- Carries two cables, 10 and 9 mm thick, along a scissor arm that swings between nearly flat and 65 degrees.
- It goes on the arm's inner side face, which is 120 mm high. Datum: that face and the arm's middle pivot.
- Along the arm, rings of 98 mm diameter surround the pivots at 0 and 1,190 mm. The cables need about 200 mm of the length between the rings free, to turn onto the next arm.
- The neighbouring arm's own cables pass 14 mm from the face.
- Cables must be replaceable without undoing the arm, and must not slide down it.
- Light load: the cables' weight and a tug by hand.
- 5,000 a year.

Only 14 mm is free beside the arm, so the cables lie one above the other, and the arm itself serves as one wall of the trough. The part is then just an L: a floor and one upright, bent once from 2 mm S235 sheet and welded to the arm along the floor's edge.

It stands 13 mm off the face, with 11 mm clear inside for the 10 mm cable. The trough is 38 mm deep, ample for both cables, and open at the top, so they can be lifted out and replaced.

There are 1,092 mm between the two pivot rings. At 880 mm long, the trough leaves 212 mm of that for the cables' turns.

An open trough would let them slide when the arm is steep. Four upright slots, 22 x 8 mm and 220 mm apart, take cable ties through the outer wall.

CAD program (CadQuery, mm):

```python
"""Cable guide.

y = 0 is the arm's face and z = 0 the line through its pivots.
x = 0 is the trough's middle, which sits 690 mm along the arm from the middle pivot.
"""

import cadquery as cq

TROUGH_L = 880
TROUGH_W = 13

t, r = 2, 2  # sheet thickness and inside bend radius
y, z = -TROUGH_W, -42  # outer faces of the bent sheet

trough = (
    cq.Workplane("YZ")
    .moveTo(0, z)
    .lineTo(y + t + r, z)
    .tangentArcPoint((y, z + t + r), relative=False)
    .lineTo(y, -2)
    .lineTo(y + t, -2)
    .lineTo(y + t, z + t + r)
    .tangentArcPoint((y + t + r, z + t), relative=False)
    .lineTo(0, z + t)
    .close()
    .extrude(TROUGH_L / 2, both=True)
)

# for cable ties
slots = (
    cq.Workplane("XZ")
    .pushPoints([(x, -19) for x in range(-330, 331, 220)])
    .slot2D(22, 8, 90)
    .extrude(TROUGH_W)
)

result = trough.cut(slots)
```
